Sheet-metal cable trays run along the top of a tube beam and up a column. Design the piece that fixes them; three to a tray, 300 a year.

A tray is 200 wide, 1,700 long and 2 mm thick. Measured from its end, the fixing points are at 25, 850 and 1,675 mm, each with two M6 screws 82 mm either side of the tray's centre line. The next tray follows after a 1 mm gap. The screws reach up to 10 mm below the tray's floor. Some also hold a cable chain's end bracket or a cable clamp.

The beam's top is 300 wide with 16 mm corner radii; its wall is 7 mm, the column's 6, and neither may be drilled. The beam is two lengths butt welded end to end, and this weld lies under one tray, 6 mm from its end. Tray, chain and lines weigh about 30 kg. Indoors, with coolant mist.

About 100 N a piece is nothing for steel, so the screws decide the size. They come 10 mm through the tray and the tube behind must stay whole. A bar 12 mm thick takes the full thread and keeps the screw tips 2 mm off the tube.

It is bright flat bar in S235, sawn to 200 mm, drilled and tapped M6 in a jig, and welded across the beam or column. At 200 mm it supports the tray over its whole width and still lies on the flat of the beam's top. It is 40 mm wide: at a tray joint two fixing points are only 51 mm apart, and this leaves 11 mm between the bars. A torch cannot be tilted to 45 degrees in a gap 11 mm wide and 12 mm deep, so there each bar is welded along its two ends and its outer side only, which is ample for 100 N. One bar, 5 to 45 mm from its tray's end, covers the edge of the beam's butt weld; the weld is ground flush there first.

Bent sheet would be lighter, but a thin flange would need weld nuts for these screws.

CAD program (build123d, mm):

```python
"""Tray cleat."""

from typing import NamedTuple
from build123d import *

CHAIN_W = 140
TRAY_W = 200
CLEAT_T = 12
X, Y, Z = Vector(1, 0, 0), Vector(0, 1, 0), Vector(0, 0, 1)
BOTH = (1, -1)
UP = (Align.CENTER, Align.CENTER, Align.MIN)
METRIC = {5: (0.8, 5.5, 10, 8.5, 4), 6: (1, 6.6, 11, 10, 5), 8: (1.25, 9, 15, 13, 6), 10: (1.5, 11, 18, 16, 8),
          12: (1.75, 13.5, 20, 18, 10), 16: (2, 17.5, 26, 24, 14), 20: (2.5, 22, 33, 30, 17)}


class Holes(NamedTuple):
    at: list  # the mouths
    d: float
    depth: float
    way: Vector = -Z
    pitch: float = 0  # tapped
    blind: bool = False
    sink: tuple = ()  # counterbore: diameter, depth
    reamed: bool = False
    countersink: float = 0

    @property
    def core(self):
        return round(self.d - self.pitch, 1)

    @property
    def drilled(self):
        return self.depth + 3 * self.pitch


def tapped(m, at, depth, way=-Z, blind=False, pitch=None):
    return Holes(at, m, depth, way, pitch or METRIC[m][0], blind)


def aim(origin, z, x=None):
    """A place whose own z points along z."""
    return Plane(origin, x_dir=x or (Y if abs(z.X) > 0.9 else X), z_dir=z).location


def drill(*sets):
    """Cuts sets of holes in the part that is being built."""
    for h in sets:
        with Locations(*[aim(p, h.way) for p in h.at]):
            Cylinder(h.d / 2, h.depth, align=UP, mode=Mode.SUBTRACT)
            if h.sink:
                Cylinder(h.sink[0] / 2, h.sink[1], align=UP, mode=Mode.SUBTRACT)
            if h.countersink:
                Cone(h.countersink / 2, 0, h.countersink / 2, align=UP, mode=Mode.SUBTRACT)
            if h.blind:
                Cylinder(h.core / 2, h.drilled, align=UP, mode=Mode.SUBTRACT)
                with Locations((0, 0, h.drilled)):
                    Cone(h.core / 2, 0, 0.3 * h.core, align=UP, mode=Mode.SUBTRACT)


def flat_bar(length, width, t, *holes, align=(Align.CENTER, Align.CENTER)):
    with BuildPart() as bar:
        with BuildSketch():
            Rectangle(length, width, align=align)
        extrude(amount=t)
        drill(*holes)
    return bar.part


def chain_screws(width, x, z):
    return [(x, s * (width / 2 + 12), z) for s in BOTH]


TRAY_CLEAT_HOLES = [tapped(6, chain_screws(CHAIN_W, 0, CLEAT_T), CLEAT_T)]

result = flat_bar(40, TRAY_W, CLEAT_T, *TRAY_CLEAT_HOLES)
```
